The front bumper of a robot vacuum has to come back out after every touch. This part pushes it, 300,000 a year, for hundreds of thousands of touches in dusty and sometimes damp air.

Datum: the robot's centre, with z from the floor. The bumper's inner wall is an arc of radius 172 about the centre. It moves straight back by 3 and also floats 2 to either side. Two posts on the chassis, with 1.75 mm holes, end at z 43.2, 9.5 to each side of the middle and 153.5 ahead of the centre. The ears of an infrared receiver, 1.5 thick, share these posts and lie on top of your part.

Keep above z 31.7, the top of the caster's housing, and within 62 of the middle to either side, where chassis walls begin. The full push should take 1 to 3 N, equal on both sides.

Two equal pushes from one pair of posts suggest a twin leaf. It is blanked from hard 301 strip, 0.4 thick, and formed on a multi-slide; stainless needs no coating in damp air.

A foot 28 wide bends back from the blade's top edge and lies on the posts under the receiver. From the foot's ends each wing runs 40 to its contact with the bumper. At 8 high it has a rate of 3 × 190,000 × 0.0427 / 40³ = 0.38 N/mm. The wings lean forward by 3 degrees and end about 0.2 short of the wall, so there is no preload. The remaining 2.8 mm of travel takes 2.1 N from both.

Bending stress at the foot is 1.06 × 40 / 0.213 = 200 MPa, low for hard 301, which suits the many cycles. The tips curl back by 35 degrees, so a rounded bend slides on the wall when the bumper floats sideways.

The part in OpenSCAD (millimetres):

```openscad
// Bumper spring. A twin leaf on a foot. Its middle's rear face is y = 0, and the top edge of the blade z = 0.

$fn = 96;

SMALL_CLEAR = 2.6;
LEAF_Y = -160.7;
LEAF_T = 0.4;
LEAF_H = 8;
LEAF_ROOT = 17;
LEAF_WING = 37;
LEAF_TIP = 5;
LEAF_BEND = 3;
LEAF_TIP_BEND = 35;
LEAF_R = 1.6;
LEAF_FOOT_R = 2.4;
LEAF_SCREW_Y = -153.5;
LEAF_FOOT = [28, -149.5];
RECEIVER_SCREW = 9.5;
LAP = 1; // the foot's root runs this far down into the blade

function polar(r, angle) = r * [cos(angle), sin(angle)];
function left(angle) = polar(1, angle + 90);

// One side of a bent strip, at off to the left of its middle.
function strip_side(runs, t, r, off, at = [0, 0], way = 0, i = 0) =
    i == len(runs) ? [] :
    let (
        bend = runs[i][1],
        end = at + polar(runs[i][0], way),
        radius = sign(bend) * (r + t / 2),
        centre = end + left(way) * radius,
        steps = ceil(abs(bend) / 360 * $fn)
    )
    concat(
        [at + left(way) * off],
        bend == 0
            ? [end + left(way) * off]
            : [for (k = [0 : steps - 1]) centre - left(way + bend * k / steps) * (radius - off)],
        strip_side(runs, t, r, off, centre - left(way + bend) * radius, way + bend, i + 1)
    );

// The edge view of a strip. runs: [length, then a bend to the left by so many degrees] along its middle.
module bent_strip(runs, t, r) {
    upper = strip_side(runs, t, r, t / 2);
    lower = strip_side(runs, t, r, -t / 2);
    polygon(concat(upper, [for (i = [len(lower) - 1 : -1 : 0]) lower[i]]));
}

LEAF_RUNS = [[LEAF_ROOT, -LEAF_BEND], [LEAF_WING, LEAF_TIP_BEND], [LEAF_TIP, 0]];
LEAF_FOOT_RUNS = [[1 + LAP, -90], [LEAF_FOOT[1] - LEAF_Y - LEAF_FOOT_R, 0]];

module blade() {
    translate([0, 0, -LEAF_H])
        linear_extrude(LEAF_H)
            for (side = [0, 1])
                mirror([side, 0])
                    translate([0, -LEAF_T / 2])
                        bent_strip(LEAF_RUNS, LEAF_T, LEAF_R);
}

module foot() {
    rotate([90, 0, 90])
        linear_extrude(LEAF_FOOT[0], center = true)
            translate([-LEAF_T / 2, -LAP])
                rotate(90)
                    bent_strip(LEAF_FOOT_RUNS, LEAF_T, LEAF_FOOT_R);
}

difference() {
    union() {
        blade();
        foot();
    }
    for (s = [1, -1])
        translate([s * RECEIVER_SCREW, LEAF_SCREW_Y - LEAF_Y, 1])
            cylinder(d = SMALL_CLEAR, h = 4);
}
```
